A circuit board rides under the head of our wafer robot, and needs a housing. The head's flat cover closes the housing from above.

Zero is the turn axis, at the cover's underside.
- **Board:** 80 × 60 × 1.6 mm, centred 100 mm behind the axis, with 3.2 mm holes 5 mm in from its edges. Socket pins stick out below it. Two sockets look up, and two look forward and need room for their plugs.
- **Head:** offers metal for threads above the cover, 32 to 40 mm to either side, from 60 to 150 mm behind the axis.
- **Below:** at the bottom of the lift's travel, the saddle is 26.5 mm under the cover.
- **Behind:** the column begins 154 mm from the axis.
- **Wires:** the supply comes in from one side, 50 mm behind the axis. The hand's wires leave forward to the axis, and must not pull on their plug.

Cleanroom air, 20 to 24 °C. Quantity: 40 a year.

What is needed is a shallow tray with seats for the board. It is milled from 6061, so that walls, floor and seats come from one piece without tools of its own. It measures 116 × 80 mm and is 19.5 mm deep, which leaves 7 mm over the saddle.

The board lies on four corner lands, 4 mm above a 3 mm floor, so its pins hang free. M3 threads in the lands hold it. In front of the board 22 mm stay open for the plugs.

The side walls are 8 mm thick and the end walls 4 mm. The sides carry the four M3 screws that hang the box from the head, and their heads are sunk from below in 6 mm counterbores, out of the saddle's way.

The supply enters by a 9 mm hole in one side, which takes a bush. The hand's wires leave by a 10 mm hole in front. Just inside it, two holes in the floor take a cable tie that keeps any pull off the plug.

The part in CadQuery (millimetres):

```python
"""Head box. x = 0 and y = 0 are the turn axis, and x runs forward; z = 0 is the top of the head, 67.5 above the cover's underside."""

import cadquery as cq

SHEET = 1.5
HEAD_DEEP = 66
HEAD_BOX_X = (-150, -34)
HEAD_BOX_DEEP = 87
BOX_WAY_AT = (-50, -75)
TIE_HOLE = 4.5
CABLE_BUSH = (9, 7.5, 8)


def mid(span):
    return (span[0] + span[1]) / 2


def size(span):
    return span[1] - span[0]


def about(middle, length):
    return middle - length / 2, middle + length / 2


def grown(span, by):
    return span[0] - by, span[1] + by


def grid(us, vs):
    return [(u, v) for u in us for v in vs]


def slab(span, xs, ys, corner):
    """A rectangle with round corners, extruded over the span in z."""
    return (
        cq.Workplane("XY", origin=(mid(xs), mid(ys), span[0]))
        .rect(size(xs), size(ys))
        .extrude(size(span))
        .edges("|Z")
        .fillet(corner)
    )


# M3 screws
SCREW = 3
CLEARANCE = 3.4
COUNTERBORE = 5.5 + 0.5

HEAD_BOARD_X, HEAD_BOARD_Y, HEAD_BOARD_LEVEL = (-140, -60), (-30, 30), -HEAD_BOX_DEEP + 7
HEAD_BOX_TIE_X = HEAD_BOX_X[1] - 12
HEAD_BOX_SCREW_LEVEL = -HEAD_DEEP - 11
HEAD_BOX_SCREWS = grid((-136, -74), about(0, 72))
HEAD_BOARD_SCREWS = grid(grown(HEAD_BOARD_X, -5), grown(HEAD_BOARD_Y, -5))

floor, top = -HEAD_BOX_DEEP + 3, -HEAD_DEEP - SHEET

# The tray, with ledges for the board at its corners
piece = (
    slab((-HEAD_BOX_DEEP, top), HEAD_BOX_X, about(0, 80), 4)
    .cut(slab((HEAD_BOARD_LEVEL, top), grown(HEAD_BOX_X, -4), about(0, 64), 4))
    .cut(slab((floor, top), grown(HEAD_BOX_X, -4), about(0, 42), 4))
    .cut(slab((floor, top), grown(HEAD_BOARD_X, -9), about(0, 64), 4))
)

# Cable ways through the end and side walls
end_way = (
    cq.Workplane("YZ", origin=(HEAD_BOX_X[1] - 4, 0, 0))
    .moveTo(0, top - 10)
    .circle(10 / 2)
    .extrude(4)
)
side_way = (
    cq.Workplane("XZ", origin=(0, 40, 0))
    .moveTo(*BOX_WAY_AT)
    .circle(CABLE_BUSH[0] / 2)
    .extrude(20)
)
piece = piece.cut(end_way).cut(side_way)

# Two holes for the cable tie, the box's own screws, and the board's tapped holes
piece = (
    piece.faces("<Z")
    .workplane(origin=(0, 0, 0))
    .pushPoints(grid((HEAD_BOX_TIE_X,), about(0, 9)))
    .hole(TIE_HOLE)
    .faces("<Z")
    .workplane(origin=(0, 0, 0))
    .pushPoints(HEAD_BOX_SCREWS)
    .cboreHole(CLEARANCE, COUNTERBORE, HEAD_BOX_SCREW_LEVEL + HEAD_BOX_DEEP)
    .faces("<Z")
    .workplane(origin=(0, 0, 0))
    .pushPoints(HEAD_BOARD_SCREWS)
    .hole(SCREW)
)

result = piece
```
